The milled ends of a robot's equipment box are left plain in the middle and want a facing that can be replaced when scratched. Positions are (along, up) in mm from the middle of the end.

- The facing lies in a recess 204 long, 75 high and 2 deep, open above and below, and must not stand out of it.
- M4 threads in the recess at (±90, ±26).
- A connector guard is screwed on over the facing, with M4 screws passing through it at (±67, ±17).
- The guard's back reaches through the facing to the box end. It is 112 x 53, with lugs 76 wide that make it 66 high in the middle.
- It carries no load beyond knocks and the guard's screws.
- Rain and sunlight; 200 a year.

The panel is a 1.5 mm sheet of 5052-H32. It is cut by laser, tumbled to take off sharp edges and powder coated. The coat adds 0.06 to 0.08 mm on each face, so a 2 mm sheet, which fills the recess flush while it is bare, would stand 0.12 to 0.16 mm out of the recess and keep the guard's back that far off the box end. The 1.5 mm sheet lies about 0.35 mm below the face when coated; the guard then rests on its back, and the four outer screws clamp the panel.

The outline is 203.4 x 74.6 mm, which leaves 0.3 mm at each end and 0.2 mm above and below.

One plain rectangle, 124 x 68 mm with 4 mm corners, clears both the guard's back and its lugs. It leaves 6 mm at the ends and 1 mm over the lugs, so the guard's back can reach the box end.

The price is two strips only 3.3 mm high above and below the opening. They bend easily while the panel is loose. Once fitted, they lie against the box end, and the four outer screws hold the panel on both sides of them. All eight screw holes are 4.5 mm; the guard's screws pass through the inner four without clamping the 1.5 mm sheet.

The part in build123d (millimetres):

```python
"""Box side panel."""

from build123d import *

PANEL_T = 1.5  # bare; powder coat adds up to 0.16
RECESS_DEPTH = 2  # below the box end's face, which is at z = 0
CASE_HALF = 114
CASE_R = 10
CASE_H = 75
CASE_SIDE_SCREWS = [(y, z) for y in (-90, 90) for z in (-26, 26)]
PLUG_Y = 65
FRAME_END_SCREWS = [(y, z) for y in (-PLUG_Y - 2, PLUG_Y + 2) for z in (-17, 17)]
CLEAR = {2.5: 2.9, 3: 3.4, 4: 4.5, 5: 5.5, 6: 6.6, 8: 8.4, 10: 10.2}


def holes(spots, d):
    """Round holes in the sketch that is being built."""
    with Locations(*spots):
        Circle(d / 2, mode=Mode.SUBTRACT)


CASE_SIDE_HALF = CASE_HALF - CASE_R - 2
CASE_RECESS = (124, 68)

with BuildPart() as panel:
    with BuildSketch(Plane.XY.offset(-RECESS_DEPTH)):  # on the recess's floor
        Rectangle(2 * CASE_SIDE_HALF - 0.6, CASE_H - 0.4)
        RectangleRounded(*CASE_RECESS, 4, mode=Mode.SUBTRACT)
        holes(CASE_SIDE_SCREWS + FRAME_END_SCREWS, CLEAR[4])
    extrude(amount=PANEL_T)

result = panel.part
```
